A rubber-treaded wheel, 180 mm across and 66 mm wide, spins at 3,000 rpm inside a curved sheet guard. The guard's open end, away from the motor, still needs a cover, and that is your part.

Seen along the axle, the curved sheet has an outer radius of 97 mm and is 1.2 mm thick. It starts 3° above the axle's level on the operator's side, runs over the top, and ends 29° below the level on the far side. Its edge lies 48 mm from the wheel's middle, 15 mm beyond the wheel's face. A 10 mm screw head turns on the axle.

Below the wheel, balls pass that are wider than the guard. At this edge they come up to 61 mm below the axle at the closest setting. Fingers and stray balls must stay out from the side. Quantity: 600 a year.

The cover only keeps things out, so thin sheet will do: DC01 of 1.21 mm, the same thickness as the curved guard, which makes the edge weld easy. It is laser-cut flat, with no folds.

The outer edge follows the guard's 97 mm radius over its whole 206°, so the two finish flush and there is no lip to catch a hand.

The lower edge is the free choice. It has to leave the ball's path open and still cover the turning screw. I run it as a shallow arc between the two ends of the curved sheet, passing 40 mm below the axle's centre. The screw head, 5 mm in radius, stays covered. The lowest point is 48 mm below the axle, toward the far side, 13 mm clear of a ball at the closest setting.

To cover the screw head alone, 9 mm would do. But under the axle the edge would then stop 52 mm short of the ball's path, and a hand could reach the spinning wheel through that opening. At 40 mm it stops 21 mm short. Even so, this cover alone doesn't keep fingers out. The wheel reaches 90 mm below the axle, so 50 mm of its side stays bare under the edge, and the cover can't close that without blocking the ball. I therefore ask the frame's designer for a fixed screen at each side of the ball's path, from this edge down past the ball, and long enough that a hand can't get round it to the wheel. Until the machine has both screens, fingers can still get in from the side. The guard also carries a warning sign against reaching in, 50 mm high, on this cover just above the edge. The model below has neither the screens nor the sign.

After welding, the guard is powder-coated as one piece. The sign is stuck on after that.

The model, in CadQuery:

```python
"""Guard side."""

from math import cos, radians, sin
import cadquery as cq

SKIN_T = 1.21
GUARD_R = 97
GUARD_FRONT = 3
GUARD_WRAP = 206
GUARD_NOTCH = 40


def on_guard(angle):
    """A point on the guard's outside, so many degrees round from level at the front."""
    return -GUARD_R * cos(radians(angle)), GUARD_R * sin(radians(angle))


front, rear = on_guard(GUARD_FRONT), on_guard(GUARD_FRONT + GUARD_WRAP)

result = (
    cq.Workplane("XY")
    .moveTo(*rear)
    .threePointArc(on_guard(90), front)
    .threePointArc((0, -GUARD_NOTCH), rear)
    .close()
    .extrude(SKIN_T)
)
```
